- Covers the motor on the outside of a robot's wrist arm. Datum: the arm's flat outer face and the motor axis.
- The face is 84 mm wide. It ends in a 42 mm radius round the axis, and runs 87 mm the other way to a square end.
- The motor stands out 60 mm across up to 22 mm high. On top of that, four screw heads reach 60.5 mm across up to 25 mm, and the rest stays within 57 mm across up to 54.6 mm.
- Leads up to 2.5 mm thick climb beside it at 150°, about 32.5 mm from the axis.
- They arrive in an open groove, 15 mm wide, in the face, 15 mm off the centre line. It must be roofed too.
- M3 threads, 7 mm deep: on a 37 mm radius at 30°, 100°, 260° and 330°, and 78 mm back, 34 mm either side.
- A 2 mm foam gasket, to be squeezed by 30 per cent, seals the face.
- Mist and knocks; 100 yearly.

One piece has to be a can, a cable duct and a lid for the groove. That shape prints in PA12 without tooling, and is then painted.

The can is 66 mm across with 2 mm walls, so it clears the motor by 1 mm all round and its screw heads by 0.75 mm. It is 57.5 mm high, which leaves 0.9 mm over the highest screw heads. At 150° a rounded duct bulges out to 37.5 mm from the axis. Its foot stands over the groove, so the leads turn straight up into it.

The foot follows the whole outline of the arm's face and is 10 mm thick. Underneath, a recess 1.4 mm deep, inside a rim 1.2 mm wide, holds the foam. When the rim meets the face, the 2 mm foam is squeezed by 30 per cent.

The foot's thickness keeps that squeeze between the screws. A 4 mm foot would be only 2.6 mm thick over the foam, and the rear screws stand 68 mm apart. Soft foam pushes back with about 0.02 N/mm², which would bow a strip of PA12 (1,700 N/mm²) by 5 × 0.02 × 68⁴ / (384 × 1,700 × 2.6³ / 12) = 2.2 mm. The squeeze is only 0.6 mm, so most of it would be lost there. The 10 mm foot has 8.6 mm over the foam, and the same sum gives 0.06 mm. Along the sides, where the screws stand up to 72 mm apart, it gives 0.08 mm.

Six M3 x 16 screws hold the foot, and reach 6 mm into the arm's threads. Those round the can stand just far enough out for their heads to clear its wall.

CAD program (build123d, mm):

```python
"""J5 can."""

import math
from typing import NamedTuple
from build123d import *

PITCH = {2.5: 0.45, 3: 0.5, 4: 0.7, 5: 0.8, 6: 1, 8: 1.25, 10: 1.5, 12: 1.75, 16: 2}
TAP_DRILL = {2.5: 2.05, 3: 2.5, 4: 3.3, 5: 4.2, 6: 5, 8: 6.8, 10: 8.5, 12: 10.2, 16: 14}
CLEARANCE = {2.5: 2.9, 3: 3.4, 4: 4.5, 5: 5.5, 6: 6.6, 8: 9, 10: 11, 12: 13.5, 16: 17.5}
HEAD_SEAT = {3: 6, 4: 8, 5: 9.5, 6: 11, 8: 14}  # counterbores for ISO 4762
NOSE_FACE = 420
J5_AHEAD = 507
CHEEK_R = 42
MOTOR_D = 60
MOTOR_LEADS = 150
CAN_D, CAN_L, CAN_WALL, CAN_FOOT, CAN_RIM = 66, 57.5, 2, 10, 1.2  # a thinner foot would bow between its screws and lose the foam's squeeze
CAN_DUCT, CAN_BOLT_R, CAN_BOLTS, CAN_REAR_BOLTS = (15, 16, 5), 37, (30, 100, 260, 330), [(-78, -34), (-78, 34)]
GASKET_SEAT = 1.4


def polar(r, angle):
    return r * math.cos(math.radians(angle)), r * math.sin(math.radians(angle))


def ring(r, angles):
    return [polar(r, a) for a in angles]


def outline(points):
    """A polygon; a third number rounds that corner."""
    flat = [p[:2] for p in points]
    anticlockwise = sum(a[0] * b[1] - a[1] * b[0] for a, b in zip(flat, flat[1:] + flat[:1])) > 0
    with BuildSketch(mode=Mode.PRIVATE) as sketch:
        Polygon(*(flat if anticlockwise else flat[::-1]), align=None)
        for x, y, radius in (p for p in points if len(p) > 2 and p[2]):
            fillet(sketch.vertices().sort_by_distance((x, y, 0))[0], radius)
    return sketch.sketch


def slab(sketch, low, high, plane=Plane.XY, mode=Mode.ADD):
    """Extrudes a sketch along the plane's normal from low to high."""
    extrude(plane.offset(low) * sketch, high - low, dir=plane.z_dir, mode=mode)


def turned(points, mode=Mode.ADD, plane=Plane.XY):
    """Revolves an outline of (radius, z) about the plane's normal."""
    revolve(plane * (Plane.XZ * outline(points)), Axis(plane.origin, plane.z_dir), mode=mode)


def top(z):
    return Plane.XY.offset(z)


class Holes(NamedTuple):
    """A pattern of holes that go in from a face. kind: tapped, drilled, reamed or bored."""
    name: str
    face: Plane
    at: list
    kind: str
    d: float
    depth: float
    through: bool = False
    seat: tuple = ()  # counterbore (diameter, depth) or countersink (diameter,)
    fine: float = 0  # pitch of a fine thread

    @property
    def pitch(self):
        return self.fine or PITCH[self.d]

    @property
    def core(self):
        return self.d - self.fine if self.fine else TAP_DRILL[self.d]

    def places(self, lift=0):
        """One place for each hole, on its screw's seat, z pointing out."""
        sunk = self.seat[1] if len(self.seat) == 2 else 0
        return [Location(self.face) * Pos(x, y, lift - sunk) for x, y in self.at]


def clear(name, face, at, m, depth, sunk=0):
    return Holes(name, face, at, "drilled", CLEARANCE[m], depth, True, (HEAD_SEAT[m], sunk) if sunk else ())


def drill(*patterns):
    """Cuts patterns of holes into the part that is being built."""
    for holes in patterns:
        r, mouth = holes.d / 2, []
        if len(holes.seat) == 2:
            mouth = [(holes.seat[0] / 2, 0), (holes.seat[0] / 2, -holes.seat[1]), (r, -holes.seat[1])]
        elif holes.seat:
            mouth = [(holes.seat[0] / 2, 0), (r, r - holes.seat[0] / 2)]
        floor = [(0, -holes.depth)]
        if holes.kind == "tapped" and not holes.through:  # the tap drill goes three pitches further
            core, end = holes.core / 2, holes.depth + 3 * holes.pitch
            floor = [(core, -holes.depth), (core, -end), (0, -end)]
        elif holes.kind == "reamed" and not holes.through:  # and the reamer's drill half a millimetre
            floor = [(r - 0.1, -holes.depth), (r - 0.1, -holes.depth - 0.5), (0, -holes.depth - 0.5)]
        with BuildPart(mode=Mode.PRIVATE) as cutter:
            turned([(0, 0), *(mouth or [(r, 0)]), (r, -holes.depth), *floor])
        with Locations(*[Location(holes.face) * Pos(x, y) for x, y in holes.at]):
            add(cutter.part, mode=Mode.SUBTRACT)


BRACKET_REAR = NOSE_FACE - J5_AHEAD
CAN_BOLT_PLACES = [*ring(CAN_BOLT_R, CAN_BOLTS), *CAN_REAR_BOLTS]


def cheek_plan(inset=0):
    with BuildSketch(mode=Mode.PRIVATE) as plan:
        Circle(CHEEK_R - inset)
        Rectangle(-BRACKET_REAR - inset, 2 * (CHEEK_R - inset), align=(Align.MAX, Align.CENTER))
    return plan.sketch


CAN_HOLES = clear("Cheek screws", top(CAN_FOOT), CAN_BOLT_PLACES, 3, CAN_FOOT)


def can_section(inset=0):
    """Round, with a duct behind for the leads of brake and encoder."""
    with BuildSketch(mode=Mode.PRIVATE) as section:
        Circle(CAN_D / 2 - inset)
        with PolarLocations(MOTOR_D / 2, 1, MOTOR_LEADS):
            RectangleRounded(CAN_DUCT[0] - 2 * inset, CAN_DUCT[1] - 2 * inset, CAN_DUCT[2] - inset)
    return section.sketch


with BuildPart() as can:
    slab(can_section(), 0, CAN_L)
    chamfer(can.edges().group_by(Axis.Z)[-1], 1)
    slab(cheek_plan(), 0, CAN_FOOT)  # the foot roofs the cable way
    slab(can_section(CAN_WALL), 0, CAN_L - CAN_WALL, mode=Mode.SUBTRACT)
    slab(cheek_plan(CAN_RIM), 0, GASKET_SEAT, mode=Mode.SUBTRACT)
    drill(CAN_HOLES)

result = can.part
```
